We need the rear shield of a servo motor. It carries the rear bearing and houses the feedback unit. Datum: its joint face with the housing.

In front: housing 142 square, R18 corners, bore 136 H7, 6.5 deep, with an O-ring; a 4 mm dowel standing out 4, 32 to the left (seen from behind) and 65.8 below the axis; four M6 tie rods on a 165 circle, entering 12. The 52 x 15 bearing lies from 16 to 1 ahead and must slide, with a wave washer 2 mm high behind it. Coil heads end 18.5 ahead.

Behind: the feedback unit's 88.97 mm flange seats at 5.5 and turns for timing, held by three M4 clamps on a 97 circle at 30, 150 and 270°. An end cover closes the back at 46, with M6 screws on the 165 circle and pry notches 4 deep in its rim, 23.5 off the centre lines. A harness plug, 22 x 5.2, passes at the top. An M12 x 1.5 blanking plug enters the left side at 12, level with the axis.

Loads: 240 N radial, 135 N axial. 5,000 yearly.

This is a box with a floor, bosses on both sides and many cored holes, and 5,000 a year carries a die, so it is pressure die cast in A380. The walls are 3.8 mm at the rim and the floor 4.5 mm. The outside tapers by 0.8 mm a side to leave the die.

The bearing boss stands 18 mm forward, just short of the coil heads, with six ribs to the register. Its bore runs on to 1 mm behind the joint face, which gives the wave washer its 2 mm. Bore and register both open forward, so one chucking can turn them true to each other.

Each corner post serves twice: tie rod from the front, cover screw from the back, with 14 mm of M6 thread at each end. The feedback seat is 89 mm, so the flange still turns. The harness window is 25 x 9 mm and lies between that seat and the register.

CAD program (build123d, mm):

```python
"""Rear shield. z = 0 is its joint face, with z toward the drive end and y upward.

Names that end in _x are places along the shaft, from the face of the motor's front flange."""

from functools import cache
from math import atan, degrees, radians, sqrt, tan
from build123d import *

body_w, body_r = 142, 18
rear_x = -209
cover_x = -255
rear_l = rear_x - cover_x
stock = 0.5
lead_in = 0.5
tap_drill = {2.5: 2.05, 3: 2.5, 4: 3.3, 5: 4.2, 6: 5, 8: 6.8}
bolt_circle = 165
register_d, register_l, register_wall, register_play = 136, 6, 4, 0.08  # H7/f7
groove_d = 133.6
groove_w = 2
groove_at = 2
bearing_d = 52
bearing_w = 15
rear_bearing_x = -193
wave_gap = 2
rod_d = 6
rod_at = bolt_circle / 2 / sqrt(2)
dowel_at = (32, -65.8)
dowel_hole, dowel_hole_l, dowel_boss_h = 4.1, 5, 3.5  # in the shields
rear_taper, rear_wall, rear_floor, post_r = 0.8, 3.8, 4.5, 6.5
rear_bore, rear_boss_d, rear_boss_h = 30, 61, 18
rear_rod_thread_l, cover_thread_l = 14, 14
seat_x, seat_rim_x = -214.5, -216.5
clamp_circle, clamp_boss_d, clamp_boss_front = 97, 11, 4
grommet_at, grommet_l, grommet_w, grommet_r, grommet_draft = 55.5, 25, 9, 3, 5  # the harness's plug passes this window
blank_x = -221
blank_thread = 12
blank_sink_d, blank_seat_y, blank_pad_y, blank_pad_w, blank_pad_l = 19, 68.6, 63.8, 18, 16.5
cover_w = body_w - 2 * rear_taper
notch_z = -23.5
notch_lug, shield_lug = 3.8, 3.2
carrier_flange_d = 89


def corners(x, y):
    return [(x, y), (-x, y), (-x, -y), (x, -y)]


def half_section(points):
    """The outline (radius, z) of a round feature; a third number rounds that corner."""
    with BuildSketch(Plane.XZ) as sketch:
        Polygon(*[p[:2] for p in points], align=None)
        for r, z, radius in [p for p in points if len(p) == 3]:
            fillet(sketch.vertices().sort_by_distance((r, z, 0))[0], radius)
    return sketch.sketch


def sunk_hole(d, depth, sink_d):
    """A drilled hole from z = 0 down, with its countersink and the drill's point."""
    with BuildPart() as hole:
        revolve(half_section([(0, 0), (sink_d / 2, 0), (d / 2, (d - sink_d) / 2), (d / 2, -depth), (0, -depth - d / 2 * tan(radians(20)))]), Axis.Z)
    return hole.part


def room_outline(half_l, half_w, post_x, post_y, post_radius, z=0, lugs=0):
    """The inside of a box with a screw post in each corner; eight lugs back the cover's pry notches, whichever way round it goes on."""
    with BuildSketch(Plane.XY.offset(z)) as sketch:
        Rectangle(2 * half_l, 2 * half_w)
        with Locations(*corners(post_x - post_radius + 20, post_y - post_radius + 20)):
            RectangleRounded(40, 40, post_radius, mode=Mode.SUBTRACT)
        fillet([v for v in sketch.vertices() if abs(abs(v.X) - half_l) < 0.01 or abs(abs(v.Y) - half_w) < 0.01], 2.5)
        if lugs:
            with Locations(*corners(half_l + 4, notch_z), *corners(notch_z, half_w + 4)):
                Circle(4 + lugs, mode=Mode.SUBTRACT)
            fillet([v for v in sketch.vertices() if abs(max(abs(v.X), abs(v.Y)) - half_l) < 0.01 and min(abs(v.X), abs(v.Y)) < 10 - notch_z], 4)
    return sketch.sketch


def rear_room(z, post=post_r, lugs=notch_lug):
    return room_outline(cover_w / 2 - rear_wall, cover_w / 2 - rear_wall, rod_at, rod_at, post, z, lugs)


def cored_room(outline, depth, draft, radius):
    """The room that a core leaves: drafted from its outline, with a rounded floor."""
    with BuildPart() as room:
        extrude(outline, amount=depth, taper=draft)
        fillet(room.edges().group_by(Axis.Z)[-1 if depth > 0 else 0], radius)
    return room.part


def rib_outline(r, top_t, top_z, root_z):
    """The drafted section of a radial rib that starts at radius r."""
    root_t = top_t + 2 * abs(top_z - root_z) * tan(radians(3))
    with BuildSketch(Plane.YZ.offset(r)) as sketch:
        Polygon((-top_t / 2, top_z), (top_t / 2, top_z), (root_t / 2, root_z), (-root_t / 2, root_z), align=None)
    return sketch.sketch


def radial_rib(r0, r1, top_t, top_z, root_z):
    with BuildPart() as rib:
        extrude(rib_outline(r0, top_t, top_z, root_z), amount=r1 - r0, dir=(1, 0, 0))
    return rib.part


def register_cut(face_z, way):
    """What the lathe takes from a shield's joint face and register, which points along way."""
    r, z = (register_d - register_play) / 2, lambda depth: face_z + way * depth
    return half_section([(110, z(0)), (r, z(0)), (r, z(groove_at)), (groove_d / 2, z(groove_at)), (groove_d / 2, z(groove_at + groove_w)), (r, z(groove_at + groove_w)),
                         (r, z(register_l - lead_in)), (r - lead_in, z(register_l)), (r - register_wall - 1, z(register_l)), (r - register_wall - 1, z(register_l + 2)), (110, z(register_l + 2))])


clamp_angles = (30, 150, 270)


def grommet_outline(z, grown=0):
    with BuildSketch(Plane.XY.offset(z)) as sketch:
        RectangleRounded(grommet_l + 2 * grown, grommet_w + 2 * grown, grommet_r + grown)
    return sketch.sketch


def grommet_window():
    with BuildPart() as window:
        extrude(grommet_outline(-rear_floor), amount=rear_floor, taper=-grommet_draft)
    return window.part


@cache
def rear_casting():
    inner, seat, back = register_d / 2 - register_wall, bearing_d / 2, -rear_l - stock
    pocket, rim = rear_bearing_x - bearing_w - wave_gap - rear_x, seat_rim_x - rear_x - stock
    with BuildPart() as shield:
        with BuildSketch(Plane.XY.offset(stock)):
            RectangleRounded(body_w, body_w, body_r)
        extrude(amount=back - stock, taper=degrees(atan(rear_taper / (stock - back))))
        add(cored_room(rear_room(back, post_r - 1.2, shield_lug), -rear_floor - back, 1.4, 0.8), mode=Mode.SUBTRACT)
        # register, bearing boss and ribs
        revolve(half_section([(0, 0), (register_d / 2 + stock + 0.3, 0), (register_d / 2 + stock, register_l + stock), (inner - 1, register_l + stock), (inner - 1, rear_boss_h + stock),
                              (0, rear_boss_h + stock)]), Axis.Z)
        revolve(half_section([(rear_boss_d / 2, rear_boss_h + 1), (rear_boss_d / 2 + 0.6, 0, 1.5), (inner - 0.5, 0, 1.5), (inner + 0.1, register_l + 1), (inner, rear_boss_h + 1)]), Axis.Z, mode=Mode.SUBTRACT)
        with PolarLocations(0, 6):
            add(radial_rib(seat + 2, inner + 1, 2.5, register_l - 1, -1))
        revolve(half_section([(0, rear_boss_h + 1), (seat - 0.25, rear_boss_h + 1), (seat - 1, pocket + stock, 0.8), (rear_bore / 2 + 0.4, pocket + stock), (rear_bore / 2, -rear_floor), (0, -rear_floor)]),
                Axis.Z, mode=Mode.SUBTRACT)
        # seat of the feedback unit, and bosses for its clamps
        flange = carrier_flange_d / 2
        revolve(half_section([(flange - 7, -rear_floor + 1), (flange - 7, -rear_floor), (flange - 5.3, -rear_floor, 0.8), (flange - 5, seat_x - rear_x - stock), (flange - 0.7, seat_x - rear_x - stock), (flange - 0.5, rim), (flange + 3, rim),
                              (flange + 3.3, -rear_floor, 1), (flange + 5, -rear_floor), (flange + 5, -rear_floor + 1)]), Axis.Z)
        with Locations((0, 0, rim)), PolarLocations(clamp_circle / 2, 3, clamp_angles[0]):
            Cone(clamp_boss_d / 2 - 1, clamp_boss_d / 2 - 0.7, -rear_floor + 1 - rim, align=(Align.CENTER, Align.CENTER, Align.MIN))
        with Locations((0, 0, -1)), PolarLocations(clamp_circle / 2, 3, clamp_angles[0]):
            Cone(clamp_boss_d / 2 - 0.7, clamp_boss_d / 2 - 1, clamp_boss_front + 1, align=(Align.CENTER, Align.CENTER, Align.MIN))
        with Locations((0, 0, rim)), PolarLocations(clamp_circle / 2, 3, clamp_angles[0]):
            Cone(1.55, 1.25, 8, align=(Align.CENTER, Align.CENTER, Align.MIN), mode=Mode.SUBTRACT)
        with Locations((0, grommet_at)):
            add(grommet_window(), mode=Mode.SUBTRACT)
        # boss behind the dowel's hole, and pad for the slotted plug's thread
        with Locations((*dowel_at, -rear_floor + 1)):
            Cone(3.7, 4.1, dowel_boss_h + 1, align=(Align.CENTER, Align.CENTER, Align.MAX))
        with BuildSketch(Plane.XY.offset(-rear_floor + 1)):
            with Locations((blank_pad_y - 0.4, 0)):
                RectangleRounded(6, blank_pad_w, 1.5, align=(Align.MIN, Align.CENTER))
        extrude(amount=-blank_pad_l - 1, taper=2.5)
        # the posts are cored from both ends
        with BuildPart(mode=Mode.PRIVATE) as pins:
            revolve(half_section([(0, stock), (2.45, stock), (1.8, -rear_l / 2), (2.45, back), (0, back)]), Axis.Z)
        with Locations(*corners(rod_at, rod_at)):
            add(pins.part, mode=Mode.SUBTRACT)
    return shield.part


seat, flange = bearing_d / 2, carrier_flange_d / 2
pocket, rim = rear_bearing_x - bearing_w - wave_gap - rear_x, seat_rim_x - rear_x
with BuildPart() as shield:
    add(rear_casting())
    revolve(register_cut(0, 1), Axis.Z, mode=Mode.SUBTRACT)
    # seat of the floating bearing
    revolve(half_section([(0, rear_boss_h + 2), (seat + 7, rear_boss_h + 2), (seat + 7, rear_boss_h), (seat + lead_in, rear_boss_h), (seat, rear_boss_h - lead_in), (seat, pocket), (0, pocket)]),
            Axis.Z, mode=Mode.SUBTRACT)
    # seat of the feedback unit, and the cover's face
    revolve(half_section([(0, seat_x - rear_x), (flange, seat_x - rear_x), (flange, rim + lead_in), (flange + lead_in, rim), (flange + 10, rim), (flange + 10, rim - 2), (0, rim - 2)]), Axis.Z, mode=Mode.SUBTRACT)
    with Locations((0, 0, -rear_l - 1)):
        Box(body_w, body_w, 2, mode=Mode.SUBTRACT)
    with BuildPart(mode=Mode.PRIVATE) as threads:
        revolve(half_section([(0, 0), (rod_d / 2, 0), (rod_d / 2, -rear_rod_thread_l), (tap_drill[rod_d] / 2, -rear_rod_thread_l), (tap_drill[rod_d] / 2, cover_thread_l - rear_l),
                              (rod_d / 2, cover_thread_l - rear_l), (rod_d / 2, -rear_l), (0, -rear_l)]), Axis.Z)
    with Locations(*corners(rod_at, rod_at)):
        add(threads.part, mode=Mode.SUBTRACT)
    with PolarLocations(clamp_circle / 2, 3, clamp_angles[0]):
        Cylinder(2, 20, mode=Mode.SUBTRACT)
    with Locations(dowel_at):
        add(sunk_hole(dowel_hole, dowel_hole_l, dowel_hole + 2 * lead_in), mode=Mode.SUBTRACT)
    # seat and thread of the slotted plug
    with Locations(Plane.YZ.offset(blank_seat_y)), Locations((0, blank_x - rear_x)):
        Cylinder(blank_sink_d / 2, 5, align=(Align.CENTER, Align.CENTER, Align.MIN), mode=Mode.SUBTRACT)
        Cylinder(blank_thread / 2, 16, mode=Mode.SUBTRACT)

result = shield.part
```
